Under a spraying quadcopter's front motor, on the right as seen from in front, hangs a nozzle on a tube. It must swing up so that the arm can fold. This part carries its pivot. 150 a year.

Datum: a point on the pivot's axis, in mm. The axis is level. Call it y, aft positive, and x square to it, outboard positive.
- Motor pod: flat underside 15.5 above the axis. Two M3 screws, 30 apart on a line square to the arm; their midpoint is 6.5 outboard along the arm. The arm's outboard direction lies 30 degrees from x, turned forward.
- Nozzle's head: fills y -5 to 5 and carries a 13.9 trunnion toward +y. Spring washers, 20 across, press with 140 N from y 13.
- Below the head a 21 round boss begins, with a flat shoulder 10 from the axis.
- Swing: from straight down to level, toward -x, with a firm stop at both ends.
- Spray and grit.

The part is a plate under the pod and a cheek hanging from it, milled from one piece of 6061 so that the bore stays true to the mounting face.

The cheek fills the 8 mm between head and washers and has a 14 mm bore for the trunnion. It also makes both stops. It is 20 mm wide, so its bottom and its inboard side each lie 10 mm from the axis, where the boss's shoulder meets them flat: one with the nozzle down, the other with it level. A square corner between them would stand 14.1 mm out and block the swing. Rounded to 10.5 mm, it comes to 9.8 mm and lets the shoulder pass.

The plate is 4 mm thick and turned 30 degrees to the cheek, so that it follows the pod while the nozzle swings along its own line. It narrows inboard from 38 to 18 mm.

Hard anodising resists grit, and half of the 0.1 mm play is left for it.

The model, in FreeCAD:

```python
"""Right nozzle bracket."""

import FreeCAD as App
import Part
from FreeCAD import Vector

M3_CLEAR = 3.4
POD_BOTTOM = -19
POD_CORNER = 3
COVER_T = 1.5
COVER_SCREWS = ((-44.5, 21.5), (36.5, 15))
DROP_X = 30
STOW_SKEW = 30
STOW_Z = -36
BOSS_HEAD_T = 10
CHEEK_HALF, CHEEK_T, CHEEK_ROUND = 10, 8, 10.5  # the boss's shoulder stops on its bottom and on its side
CHEEK_PLATE, CHEEK_PLATE_T = ((10.5, 19), (1, 19), (-17, 9)), 4
TRUNNION_D = 14
CHEEK_OUT = BOSS_HEAD_T / 2 + CHEEK_T
SIDES = (1, -1)

COVER_HOLES = [(x, s * y) for x, y in COVER_SCREWS for s in SIDES]
NOSE_HOLES = COVER_HOLES[2:]

top = POD_BOTTOM - COVER_T - STOW_Z
plate_z = top - CHEEK_PLATE_T

outline = [*CHEEK_PLATE, *[(x, -y) for x, y in CHEEK_PLATE[::-1]]]
points = [Vector(x, y, plate_z) for x, y in outline]
plate = Part.Face(Part.makePolygon(points + points[:1])).extrude(Vector(0, 0, CHEEK_PLATE_T))
plate = plate.makeFillet(POD_CORNER, [e for e in plate.Edges if e.BoundBox.ZLength > CHEEK_PLATE_T / 2])
for x, y in NOSE_HOLES:
    plate = plate.cut(Part.makeCylinder(M3_CLEAR / 2, CHEEK_PLATE_T, Vector(x - DROP_X, y, plate_z)))
plate.rotate(Vector(0, 0, 0), Vector(0, 0, 1), -STOW_SKEW)

cheek_y = CHEEK_OUT - CHEEK_T
cheek = Part.makeBox(2 * CHEEK_HALF, CHEEK_T, top + CHEEK_HALF, Vector(-CHEEK_HALF, cheek_y, -CHEEK_HALF))
corner = Vector(-CHEEK_HALF, cheek_y + CHEEK_T / 2, -CHEEK_HALF)
cheek = cheek.makeFillet(CHEEK_ROUND, [e for e in cheek.Edges if e.CenterOfMass.distanceToPoint(corner) < 0.01])
cheek = cheek.cut(Part.makeCylinder(TRUNNION_D / 2, CHEEK_T, Vector(0, cheek_y, 0), Vector(0, 1, 0)))

result = plate.fuse(cheek).removeSplitter()
Part.show(result)
```
